Design the rod of a hydraulic steering ram that pushes with 11.9 kN and pulls with 11.8 kN. Measured from the piston's front face, the tiller eye's end face lies at 350 mm. The piston is 24 mm thick and tapped M16 × 1.5, with a 16.5 mm counterbore 6 mm deep in front; up to 125 bar must not leak through that thread. The bought eye is tapped M16 × 1.5, 32 mm deep, and has an M5 locking screw in its side, 28.3 mm from its face. Bush and seals suit a 20 mm rod. With the ram closed, the eye's face stands 9 mm outside the wiper's lip. Fully extended, the ram measures 840 mm between its end pins. It works in salt air, and 400 are needed yearly.

Buckling sets whether 20 mm is enough. Taken as a plain rod over all 840 mm, 316 steel holds π² × 193,000 × 7,854/840² = 21 kN, against 11.9 kN. The rod is turned from bar and ground to 19.94 mm, which leaves room for hard chrome under the seals.

Both ends have M16 × 1.5 threads against square shoulders. The smallest loaded section is the 13.7 mm thread relief, 147 mm². Tightened to 45 N·m, each joint is clamped with about 14 kN, which is 95 MPa there and more than the pull, so the shoulders stay shut. Flats 17 mm across hold the rod for this; they are 8 mm long, so they stop 1 mm short of the wiper.

At the piston, a 16.45 mm seat carries an O-ring that stops oil from leaking past through the thread. At the eye, a plain 13 mm tip runs on past the thread. The locking screw bears there and bruises no thread, so the eye can come off again.

The model, in build123d:

```python
"""Rod."""

import math
from build123d import *

M16F = (16, 1.5)
RELIEF_CUT = 2.3  # what the relief of a 1.5 pitch takes off the diameter, DIN 76
RING_W = 2
RING_DEPTH = 1.15
SLIP = 0.05
CLOSED = 540
BARREL_START = 56
SPIGOT_END = 33
ROD_D, ROD_FINISHED = 20, 19.94
ROD_SEAT_D, ROD_SEAT_L, ROD_TAIL, ROD_THREAD_L, ROD_RELIEF_L, ROD_RAMP, ROD_RELIEF_R = 16.5, 5, 24.5, 25, 5, 2, 1
ROD_AF, ROD_FLAT_L = 17, 8  # spanner flats; they stop short of the wiper's lip when the ram is closed
ROD_DOG_D = 13
ROD_TIP = 31.5
PISTON_L = 24
EYE_REACH = 77
ROD_L = CLOSED - EYE_REACH - BARREL_START - SPIGOT_END - PISTON_L
DOWN = (Align.CENTER, Align.CENTER, Align.MAX)


def broken(profile):
    """Radius and height of each corner of a turned profile. A row is (diameter, z), or (diameter, z, chamfer)."""
    points, out = [(row[0] / 2, row[1]) for row in profile], []
    for k, (row, (r, z)) in enumerate(zip(profile, points)):
        if len(row) == 2:
            out.append((r, z))
            continue
        for r1, z1 in (points[k - 1], points[(k + 1) % len(points)]):
            share = row[2] / math.hypot(r1 - r, z1 - z)
            out.append((r + (r1 - r) * share, z + (z1 - z) * share))
    return out


def half_section(outside, inside=()):
    """The sketch of a turned piece about Z; both profiles run upward."""
    rows = [*outside, *reversed(inside or [(0, outside[0][1]), (0, outside[-1][1])])]
    return Plane.XZ * Face(Wire.make_polygon(broken(rows)))


def ring_section(bore, outside, z, width):
    return half_section([(outside, z), (outside, z + width)], [(bore, z), (bore, z + width)])


def groove_sections(grooves, outside):
    """Grooves as (root diameter, z, width)."""
    return [ring_section(root, outside + 1, z, width) for root, z, width in grooves]


def round_corners(builder, fillets):
    """Fillets on a turned piece, as (diameter, z, radius)."""
    for d, z, radius in fillets:
        fillet([e for e in builder.edges().filter_by(GeomType.CIRCLE) if abs(2 * e.radius - d) + abs(e.arc_center.Z - z) < 0.01], radius)


ROD_ROOT = M16F[0] - RELIEF_CUT
ROD = [(M16F[0], -ROD_TAIL, 1), (M16F[0], -ROD_SEAT_L), (ROD_SEAT_D - SLIP, -ROD_SEAT_L), (ROD_SEAT_D - SLIP, 0), (ROD_FINISHED, 0, 0.1), (ROD_FINISHED, ROD_L, 0.3),
       (ROD_ROOT, ROD_L), (ROD_ROOT, ROD_L + ROD_RELIEF_L - ROD_RAMP), (M16F[0], ROD_L + ROD_RELIEF_L), (M16F[0], ROD_L + ROD_THREAD_L, 1.1), (ROD_DOG_D, ROD_L + ROD_THREAD_L), (ROD_DOG_D, ROD_L + ROD_TIP, 0.5)]
ROD_FILLETS = [(ROD_ROOT, ROD_L, ROD_RELIEF_R)]
ROD_GROOVES = [(ROD_ROOT, -ROD_SEAT_L - 2.65, 2.65), (ROD_SEAT_D - 2 * RING_DEPTH, -3.3, RING_W)]

with BuildPart() as rod:
    revolve(half_section(ROD))
    round_corners(rod, ROD_FILLETS)
    revolve(groove_sections(ROD_GROOVES, ROD_D), mode=Mode.SUBTRACT)
    with Locations([(0, side * (ROD_AF + ROD_D) / 2, ROD_L) for side in (-1, 1)]):
        Box(ROD_D, ROD_D, ROD_FLAT_L, align=DOWN, mode=Mode.SUBTRACT)

result = rod.part
```
